One leg of a four-legged swivel stool, from the crossing under the seat to the floor. Heights are from the floor, radii from the seat's axis.

- Inner end: fixed rigidly and for good to a level 25.4 mm round steel tube that crosses the axis at right angles, centre 474 mm up. An identical leg meets it from the far side.
- Swivel: a vertical M6 screw at radius 97; its spacer is hollowed for 25.4 mm tube at the same 474 mm level.
- Footring joint: the leg leans 6° outward and its centre line passes radius 179.8 at height 281.1. An M6 bolt crosses it there, square to the leg in the radial plane. A 3.8 mm peg enters the outer face 9 mm above the bolt. The ring ties all four legs and keeps them from spreading.
- Foot: a cap for 25.4 mm tube, 5.5 mm thick under the tube end, touching the floor at radius 250 to 270.
- Load: 805 N up at the foot; 1,610 N at the point of tipping (1,500 N on the seat and 110 N of stool, on two feet and then on one).
- Wet mopping, shoes.
- 4,000 a year.

The neighbours fix the tube's outside at 25.4 mm. I take 1.5 mm S355, CNC bent, drilled, coped by milling, and chromed after welding.

The foot lies about 78 mm outside the ring bolt, so 805 N bends the leg with 63 Nm. Beside the 6.6 mm bolt holes 430 mm³ of section is left: 146 MPa. This counts on the ring, which holds the leg in; without it the moment at the swivel hole would be 129 Nm, or 301 MPa.

At the point of tipping it is 292 MPa beside the ring bolt. S235 yields at 235 MPa, and would be 24% past that. S355 of the same size yields at 355 MPa, which leaves the leg 18% below yield; the tipping case is still to be tested. The tube that crosses here carries the other two legs under the same load, so I ask its designer for S355 too.

Three bends in one plane, all of 60 mm radius, need one bending tool. The lower two turn the leg out by 33.5° from vertical and back to 6°, which carries the foot outward without moving the ring. All holes lie on straight tube.

The cope fits the crossing tube, so the weld can run all round. The tube starts 4.5 mm from the axis, where the horns of the cope are still 0.8 mm thick; carried to the middle they would end in a feather edge.

A 4 mm hole takes the peg.

CAD program (CadQuery, mm):

```python
"""Half hoop."""

from math import cos, radians, sin, tan
import cadquery as cq

tube_d, bend_r = 25.4, 60
tube_r = tube_d / 2
leg_wall = 1.5  # in S355; S235 would yield at the point of tipping
m6_hole = 6.6
hoop_z, leg_lean = 474, 6
kick_top, kick_low, kick_angle = 222, 124, 33.5
horn_x = 4.5  # one hoop runs through; the other is two halves, coped from here and welded to it
ring_r = 207
ring_z = 284
ledge_t = 2
peg_hole = 4
peg_x = 9
cap_sole_r = 60
cap_floor = 4
disc_t = 1.5
swivel_bolt_r = 97
leg_up = cq.Vector(-sin(radians(leg_lean)), 0, cos(radians(leg_lean)))
leg_out = cq.Vector(leg_up.z, 0, -leg_up.x)
ring_point = cq.Vector(ring_r, 0, ring_z)
leg_point = ring_point - leg_out * (tube_d + ledge_t)
shoulder = leg_point + leg_up * ((hoop_z - leg_point.z) / leg_up.z)
knee = leg_point + leg_up * ((kick_top - leg_point.z) / leg_up.z)
ankle = knee + cq.Vector(tan(radians(kick_angle)), 0, -1) * (kick_top - kick_low)
sole = ankle + leg_up * ((cap_sole_r * (1 - leg_up.z) - kick_low) / leg_up.z)
leg_path = [shoulder, knee, ankle, sole + leg_up * (cap_floor + disc_t)]
half_path = [cq.Vector(horn_x, 0, hoop_z)] + leg_path
ledge = cq.Plane(origin=leg_point + leg_out * tube_r, xDir=leg_up, normal=leg_out)

# A bent and drilled tube.
path = cq.Wire.makePolygon(half_path).fillet(bend_r)
tube = (
    cq.Workplane("YZ", origin=(horn_x, 0, hoop_z))
    .circle(tube_r)
    .circle(tube_r - leg_wall)
    .sweep(path)
)
swivel_bolt = (
    cq.Workplane("XY", origin=(swivel_bolt_r, 0, hoop_z + tube_r))
    .circle(m6_hole / 2)
    .extrude(-(tube_d + 4))
)
ledge_bolt = cq.Workplane(ledge).circle(m6_hole / 2).extrude(-(tube_d + 4))
peg = cq.Workplane(ledge).moveTo(peg_x, 0).circle(peg_hole / 2).extrude(-tube_r)

cope = (
    cq.Workplane("XZ")
    .moveTo(0, hoop_z)
    .circle(tube_r)
    .extrude(tube_d, both=True)
)

result = tube.cut(swivel_bolt).cut(ledge_bolt).cut(peg).cut(cope)
```
